In a child's wrist-driven hand prosthesis, this piece sits on the forearm and carries the cord tensioner and half of the wrist joint. Datum: wrist axis, x forward, z up.

- Forearm 45 mm wide, 38 deep; wrist 42 wide; 3 mm of padding above.
- The hand's ears, 4.5 mm thick, stand outside, 56 mm apart. Pins of 7 mm, with heads 10 × 6.2 × 1.2 mm on the skin side, carry 38 N each.
- Tensioner: dovetail foot 19.5 mm wide, 35° flanks, from x = -38 to -60; block underside at z = 21.5; pulled forward by 60 N. A clip behind it has barbs 21 mm across, x = -60 to -61.8.
- Bent back 35°, the hand's arch must land here, below the cords. With the wrist straight, its flat rear face stands at x = 1, from z = 20 up, and the cords enter it at z = 23.4.
- One strap a side, 51 × 1.5 mm, centred at x = -45, pulling 26 N.
- Worn on skin, sweat, up to 40 °C.
- 30 a year, made to order, no tooling.

Thirty a year without tooling points to filament printing, and PLA stands 40 °C. I print it arched, on its lower rails, so that the layers run along the ears. Behind its sunk head a pin bears on 7 × 3 mm of the ear, so 38 N is 1.8 MPa on average. The hand pulls 4.45 mm outside the middle of that seat, and this lever raises the pressure at its edge to about 18 MPa if the head gives no help. PLA bears some 50.

The ears are 55.2 mm over their outer faces, which leaves 0.4 mm a side. The flanks behind them thin to 3 mm, and the rails to 2 mm at their lower edge. Its rounding leaves about 1.1 mm to stand on, so the print gets a brim. A raised pad lets the dovetail groove be 3.4 mm deep with 2.6 mm of roof left below. The groove is closed in front, where about 60 mm² take the 60 N at 1 MPa, and notches behind the block catch the clip's barbs.

Two slots a side, 52 mm long, leave a round-edged bar 7.4 mm wide for each strap. The front of the roof is sloped to meet the arch flat at 35°. The whole inner rim is rounded to 1 mm for the skin.

The part in CadQuery (millimetres):

```python
"""Gauntlet."""

from math import cos, radians, sin, tan
import cadquery as cq

GRIP_STROKE = 35
PLAY = 0.4
PIN_SEAT_PLAY = 0.3
RECESS_PLAY = 0.6
END_PLAY = 0.3
LEAD_IN = 0.3
SOFT_EDGE_R = 1
FLOOR_Z, EAR_R = -8, 8
PALM_HALF = 32.5
ARCH_REAR_X = 1
WRIST_PIN, WRIST_HEAD, WRIST_HEAD_T = (7, 2.7), (10, 6.2), 1.2  # pin: across, axis to the flat
WRIST_SEAT_D = WRIST_PIN[0] + PIN_SEAT_PLAY
WRIST_PIN_CLOCK = 200  # from forward over the top to the leg
CUFF_LENGTH, CUFF_HALF, CUFF_TOP = 84, 27.6, 20
CUFF_ROOF_T, CUFF_WALL, EAR_T = 4.8, 3, 4.8  # the room is 45.6 wide at the wrist and 49.2 behind it
RAIL_SPLAY = 8  # the rails' inner faces open to 51.2 at their lower edge, where the forearm is widest
CUFF_KNEE_Z, CUFF_LEAN, CUFF_KNEE_R, CUFF_SHOULDER_R, CUFF_INSIDE_R = -0.5, 15, 10, 13, 11
CUFF_NECK_X, CUFF_NECK_R, CUFF_REAR_X, CUFF_CORNER_R = -7, 7, -77, 7
EAR_BLEND, EAR_KNEE_Z, EAR_SHOULDER = (-18, -12), 6.5, (19, 8)  # shoulder: inner half width and radius
RIM_R = 1  # on the edges next to the skin
BROW_Z, BROW_SLOPE = (18.5, 17), 18  # the arch lands between these heights, under the tendons
STRAP_X, STRAP_SLOT_L, STRAP_SLOT_W, STRAP_BAR_W, STRAP_BAR_R, RAIL_TOP = -45, 52, 2.4, 7.4, 1.4, -2.2
PAD_TOP, PAD_FOOT, PAD_HALF, PAD_FRONT_X, PAD_FLARE = 21.2, 18.5, 13, -33, 3
DOVETAIL_W = 20
DOVETAIL_DEPTH = 3.4
DOVETAIL_LAND = 0.8
DOVETAIL_ANGLE = 35
DOVETAIL_MOUTH = 17.2  # between the groove's blunted lips
BLOCK_FRONT_X = -38
BLOCK_L = 22
BLOCK_REAR_X = BLOCK_FRONT_X - BLOCK_L
PRONG_BARB, PRONG_BARB_L = 0.75, 1.8  # how much wider the notches are than the groove, on each side; length of the clip's barbs
SIDES = (-1, 1)


def both_halves(half):
    """Corners (y, z, radius) from the middle outward, with their mirror images before them."""
    return [(-y, z, r) for y, z, r in reversed(half)] + half


def rounded_line(plane, corners):
    """The straights and arcs through corners (y, z, radius)."""
    line = plane.moveTo(*corners[0][:2])
    for before, (y, z, radius), after in zip(corners, corners[1:], corners[2:]):
        if not radius:
            line = line.lineTo(y, z)
            continue
        corner = cq.Vector(y, z)
        come = (corner - cq.Vector(*before[:2])).normalized()
        go = (cq.Vector(*after[:2]) - corner).normalized()
        turn = come.getAngle(go)
        setback = radius * tan(turn / 2)
        start, end = corner - come * setback, corner + go * setback
        crest = corner + (go - come).normalized() * (radius / cos(turn / 2) - radius)
        line = line.lineTo(start.x, start.y).threePointArc((crest.x, crest.y), (end.x, end.y))
    return line.lineTo(*corners[-1][:2])


def pin_way(d, length):
    """A pin's hole along Y, with a lead-in at both mouths."""
    r, half = d / 2, length / 2
    return (
        cq.Workplane("XY")
        .polyline([(0, -half), (r + LEAD_IN, -half), (r, LEAD_IN - half), (r, half - LEAD_IN),
                   (r + LEAD_IN, half), (0, half)])
        .close()
        .revolve(360, (0, 0, 0), (0, 1, 0))
    )


def head_recess(plane, depth, head, pin):
    """The room for a snap pin's head, which keeps the pin from turning."""
    return (
        cq.Workplane(plane)
        .center(0, head[1] / 2 - pin[1])
        .rect(head[0] + RECESS_PLAY, head[1] + RECESS_PLAY)
        .extrude(-depth)
        .edges("|Y")
        .fillet(SOFT_EDGE_R)
    )


WRIST_RECESS = WRIST_HEAD_T + END_PLAY
WRIST_HEAD_Y = CUFF_HALF - EAR_T + WRIST_RECESS
WRIST_PIN_SEATS = [
    cq.Plane(origin=(0, side * WRIST_HEAD_Y, 0),
             xDir=(cos(radians(WRIST_PIN_CLOCK)), 0, sin(radians(WRIST_PIN_CLOCK))),
             normal=(0, side, 0))
    for side in SIDES
]
CUFF_SHOULDER_Y = CUFF_HALF - (CUFF_TOP - CUFF_KNEE_Z) * tan(radians(CUFF_LEAN))
CUFF_INSIDE_HALF, CUFF_ROOF_Z = CUFF_HALF - CUFF_WALL, CUFF_TOP - CUFF_ROOF_T
INSIDE_KNEE_Z = CUFF_KNEE_Z - CUFF_WALL * tan(radians(CUFF_LEAN / 2))
CUFF_OUTSIDE, EAR_OUTSIDE = ([(CUFF_SHOULDER_Y, CUFF_TOP, CUFF_SHOULDER_R), (CUFF_HALF, knee, CUFF_KNEE_R), (CUFF_HALF, 2 * FLOOR_Z, 0)]
                             for knee in (CUFF_KNEE_Z, EAR_KNEE_Z))
CUFF_INSIDE = [(CUFF_INSIDE_HALF - (CUFF_ROOF_Z - INSIDE_KNEE_Z) * tan(radians(CUFF_LEAN)), CUFF_ROOF_Z, CUFF_INSIDE_R),
               (CUFF_INSIDE_HALF, INSIDE_KNEE_Z, CUFF_KNEE_R - CUFF_WALL),
               (CUFF_INSIDE_HALF + (INSIDE_KNEE_Z - 2 * FLOOR_Z) * tan(radians(RAIL_SPLAY)), 2 * FLOOR_Z, 0)]
EAR_INSIDE = [(EAR_SHOULDER[0], CUFF_ROOF_Z, EAR_SHOULDER[1]), (CUFF_HALF - EAR_T, EAR_KNEE_Z, CUFF_KNEE_R - EAR_T),
              (CUFF_HALF - EAR_T, 2 * FLOOR_Z, 0)]
STRAP_BAR_TO = STRAP_SLOT_W / 2 + STRAP_BAR_W
STRAP_REAR_X = STRAP_X - STRAP_SLOT_L / 2


def on_flank(up, out):
    """(y, z) of a point up the gauntlet's leaning flank from its knee, and out from its face."""
    lean = radians(CUFF_LEAN)
    return CUFF_HALF - up * sin(lean) + out * cos(lean), CUFF_KNEE_Z + up * cos(lean) + out * sin(lean)


def flank_plane(up):
    """The plane across the straps, in the middle of the leaning flank."""
    lean = radians(CUFF_LEAN)
    return cq.Plane(origin=(STRAP_REAR_X, *on_flank(up, -CUFF_WALL / 2)), xDir=(0, cos(lean), sin(lean)), normal=(1, 0, 0))


def strap_bar(plane):
    """A round-edged bar that hangs down from the plane's origin."""
    return (
        cq.Workplane(plane)
        .center(0, -STRAP_BAR_W / 2)
        .rect(CUFF_WALL, STRAP_BAR_W)
        .extrude(STRAP_SLOT_L)
        .edges("|X")
        .fillet(STRAP_BAR_R)
    )


def cuff_section(x, outside, inside):
    corners = both_halves(outside) + both_halves(inside)[::-1]
    return rounded_line(cq.Workplane("YZ", origin=(x, 0, 0)), corners).close()


def dovetail(x, wider=0):
    """The dovetail's section at x, wider on each side than the groove."""
    floor, half = PAD_TOP - DOVETAIL_DEPTH, DOVETAIL_W / 2 + wider
    neck = half - (PAD_TOP - floor - DOVETAIL_LAND) * tan(radians(DOVETAIL_ANGLE))
    return (
        cq.Workplane("YZ", origin=(x, 0, 0))
        .polyline([(-half, floor), (half, floor), (half, floor + DOVETAIL_LAND), (neck, PAD_TOP), (-neck, PAD_TOP),
                   (-half, floor + DOVETAIL_LAND)])
        .close()
    )


def lies_on(edge, shape):
    """Whether the middle of an edge lies on a shape."""
    return shape.distance(cq.Vertex.makeVertex(*edge.positionAt(0.5).toTuple())) < 0.01


back = radians(GRIP_STROKE)
brow = [(ARCH_REAR_X / cos(back) - z * tan(back), z) for z in BROW_Z]  # the face on which the palm's arch lands
ramp = (PAD_TOP + PLAY - BROW_Z[0]) / tan(radians(BROW_SLOPE))

# The thin flanks blend into flat, thicker ears
flanks = cuff_section(EAR_BLEND[0], CUFF_OUTSIDE, CUFF_INSIDE)
ears = cuff_section(EAR_BLEND[1], EAR_OUTSIDE, EAR_INSIDE)
blend = cq.Solid.makeLoft([flanks.val(), ears.val()], True)
cuff = cq.Workplane(obj=blend).union(flanks.extrude(-CUFF_LENGTH)).union(ears.extrude(3 * EAR_R))

# Pad for the tensioner
pad_foot, pad_top = (
    cq.Sketch()
    .rect(CUFF_LENGTH, 2 * (PAD_HALF + flare))
    .vertices()
    .fillet(PAD_FLARE + flare)
    .moved(cq.Location((PAD_FRONT_X + flare - CUFF_LENGTH / 2, 0, z)))
    for z, flare in ((PAD_FOOT, PAD_FLARE), (PAD_TOP, 0))
)
cuff = cuff.union(cq.Workplane("XY").placeSketch(pad_foot, pad_top).loft(ruled=True))

# Side outline: scooped out above the wrist
outline = (
    rounded_line(
        cq.Workplane("XZ", origin=(0, PALM_HALF, 0)),
        [(0, FLOOR_Z, 0), (-CUFF_LENGTH, FLOOR_Z, CUFF_CORNER_R), (CUFF_REAR_X, PAD_TOP + PLAY, 0),
         (brow[0][0] - ramp, PAD_TOP + PLAY, 0), (*brow[0], 0), (*brow[1], 0),
         (CUFF_NECK_X, EAR_R, CUFF_NECK_R), (0, EAR_R, 0)],
    )
    .threePointArc((EAR_R, 0), (0, FLOOR_Z))
    .close()
    .extrude(2 * PALM_HALF)
)
cuff = cuff.intersect(outline)

# The whole rim next to the skin is rounded
outline_shell = outline.val().Shells()[0]
rim = [f for f in cuff.faces().vals() if all(lies_on(e, outline_shell) for e in f.Edges())]
borders = [e for f in rim for e in f.Edges()]
loops = cq.Wire.combine([e for e in borders if sum(e.isSame(other) for other in borders) == 1])
inner = min(loops, key=lambda loop: loop.BoundingBox().ylen)
cuff = cuff.newObject([e for e in borders if lies_on(e, inner)]).fillet(RIM_R)

# Two strap slots a side leave a round-edged bar between them, and a round-topped rail below
rail_plane = cq.Plane(origin=(STRAP_REAR_X, CUFF_HALF - CUFF_WALL / 2, RAIL_TOP), xDir=(0, 1, 0), normal=(1, 0, 0))
slot_h = STRAP_BAR_W + 2 * STRAP_SLOT_W
slots = (
    cq.Workplane(flank_plane(STRAP_BAR_TO + STRAP_SLOT_W))
    .center(0, -slot_h / 2)
    .rect(2 * CUFF_WALL, slot_h)
    .extrude(STRAP_SLOT_L)
    .union(cq.Workplane(rail_plane).rect(2 * CUFF_WALL, 2 * STRAP_BAR_R).extrude(STRAP_SLOT_L))
    .cut(strap_bar(rail_plane))
    .cut(strap_bar(flank_plane(STRAP_BAR_TO)))
)
cuff = cuff.cut(slots).cut(slots.mirror("XZ"))

# Dovetail groove: its closed end takes the pull of the tendons, its notches the clip's barbs
for x, wider, length in ((BLOCK_FRONT_X, 0, CUFF_LENGTH), (BLOCK_REAR_X, PRONG_BARB, PRONG_BARB_L + END_PLAY)):
    mouth = (
        cq.Workplane("YZ", origin=(x, 0, PAD_TOP))
        .rect(DOVETAIL_MOUTH + 2 * wider, DOVETAIL_DEPTH)
        .extrude(-length)
    )
    cuff = cuff.cut(dovetail(x, wider).extrude(-length)).cut(mouth)

# Seats of the wrist pins, whose heads are sunk on the inside
for side, seat in zip(SIDES, WRIST_PIN_SEATS):
    cuff = cuff.cut(pin_way(WRIST_SEAT_D, EAR_T).translate((0, side * (CUFF_HALF - EAR_T / 2), 0)))
    cuff = cuff.cut(head_recess(seat, EAR_T, WRIST_HEAD, WRIST_PIN))

result = cuff
```
